Two valves are each opened by a lever, and the same lever should serve both. Take its pivot as datum, with the arm along y. The pivot is a bought bush, 8 mm outside and 6 mm long, pressed into the lever. At y = 29 a cam bearing, 26 mm across and 5 mm wide, pushes from +x; halfway through its 2.4 mm of travel its centre is 17.8 mm away, and we want 0.3 mm of lash there. At y = 41 the lever pushes a flat valve stem, 4 mm in diameter, whose end is at x = −6.5. The stem resists with up to 148 N and moves 1.27 mm.

The two levers cross each other on levels 9 mm apart. At assembly each slides past its stem's end, along the pivot's axis. Dry helium, 72 strokes a minute, 1,200 a year.

Two small contacts carry the load, so the lever is milled from heat-treated 42CrMo4, and its cam face and toe are induction-hardened.

With levels 9 mm apart, I make it 8 mm thick, which leaves 1 mm where the two cross. It's symmetrical about its mid-plane, so one part turned over serves the other valve.

The arm is 9 mm wide. Its cam face lies at x = 4.5, and 17.8 − 13 − 4.5 gives the 0.3 mm of lash. Bending is greatest at the cam: 148 N × 12 mm on a 9 × 8 section is 16 MPa.

The toe is an 11 mm round reaching x = −6.5, so it keeps a line of contact on the flat stem as the lever tilts. It doesn't roll there but slides, by 6.5 × 1.27 / 41 = 0.2 mm each way, and dry. Wear there widens the lash and takes from the valve's lift, so toe and stem still need a life test. Bevels of 1.5 mm on both sides lead it past the stem and still leave 5 mm of face for the 4 mm stem. The 13 mm hub leaves 2.5 mm round the bush.

The model, in build123d:

```python
"""Rocker."""

from math import sqrt
from build123d import *

VALVE_Y = 12
ROCKER_W, ROCKER_T, ROCKER_HUB, ROCKER_BORE, PIVOT_Y, TOE_D, TOE_LEAD = 9, 8, 13, 8, 29, 11, 1.5
ROCKER_L = PIVOT_Y + VALVE_Y
TOE = TOE_D - ROCKER_W / 2


def rocker_outline():
    with BuildSketch() as s:
        Circle(ROCKER_HUB / 2)
        Rectangle(ROCKER_W, ROCKER_L, align=(Align.CENTER, Align.MIN))
        with Locations((TOE_D / 2 - TOE, ROCKER_L)):
            Circle(TOE_D / 2)
        fillet(s.vertices().filter_by_position(Axis.Y, 2, ROCKER_L - 2), 5)
    return s.sketch


with BuildPart() as p:
    with BuildSketch():
        add(rocker_outline())
        Circle(ROCKER_BORE / 2, mode=Mode.SUBTRACT)
    extrude(amount=ROCKER_T / 2, both=True)
    with Locations([Location((-TOE, ROCKER_L, side * ROCKER_T / 2), (0, 45, 0)) for side in (1, -1)]):  # leads the toe past the stem
        Box(TOE_LEAD * sqrt(2), TOE_D, TOE_LEAD * sqrt(2), mode=Mode.SUBTRACT)

result = p.part
```
